A steering rack slides in two tubes that stick out from its gear case, and each tube needs a support near its outer end. The tube is 43.94 mm across there, and its axis runs 28 mm in front of a flat 12 mm plate. A 25 mm long bush inside the tube, from 209 to 234 mm from the rack's middle, passes on the side force of the tie rod, about 2 kN at full lock, toward the plate or away from it. The plate has M8 threads 34 mm above and below the axis, 220 mm from the rack's middle. The gear case already fixes the tube's line, so the support mustn't bend it. The site is open to rain; 240 are needed a year.

The force comes through the bush, so the support belongs right round it. A 20 mm thick block covers the tube from 210 to 230 mm, inside the bush's length, and the tube isn't bent between the two.

The bore is 44 mm, which leaves the tube 0.06 mm of play. It slides on at assembly and still holds the tube closely. The bore's height over the foot matters most, because an error there would bend the tube. It is therefore bored from the finished foot, 28 mm away.

The block is milled from 6061-T6 flat bar, 55 × 90 mm. Two 9 mm holes run through its full depth, one on each side of the bore, with 7.5 mm of metal between. Long M8 screws clamp the whole block to the plate and take about 1 kN each when the tube pulls away. Chamfers at both mouths of the bore lead the tube in. It is tumbled and anodised with the seat masked.

The part in CadQuery (millimetres):

```python
"""Rack mount. From the rack's axis, which lies along z, with y vertical; z = 0 is 210 mm from the rack's middle, and the -x face stands on the plate."""

import cadquery as cq

CASE_T = 56
MOUNT_T = 20
MOUNT_W = 90
MOUNT_H = 55
MOUNT_BORE = 44
MOUNT_SCREW = 34
BOTH = (-1, 1)
LEAD_IN = 0.8
CLEAR = {3: 3.4, 4: 4.5, 5: 5.5, 6: 6.6, 8: 9, 10: 11}

result = (
    cq.Workplane("XY")
    .box(MOUNT_H, MOUNT_W, MOUNT_T, centered=(False, True, False))
    .translate((-CASE_T / 2, 0, 0))
    .faces(">Z")
    .workplane(origin=(0, 0, 0))
    .hole(MOUNT_BORE)
    .edges("%CIRCLE")
    .chamfer(LEAD_IN)
    .faces(">X")
    .workplane(origin=(0, 0, MOUNT_T / 2))
    .pushPoints([(s * MOUNT_SCREW, 0) for s in BOTH])
    .hole(CLEAR[8])
)
```
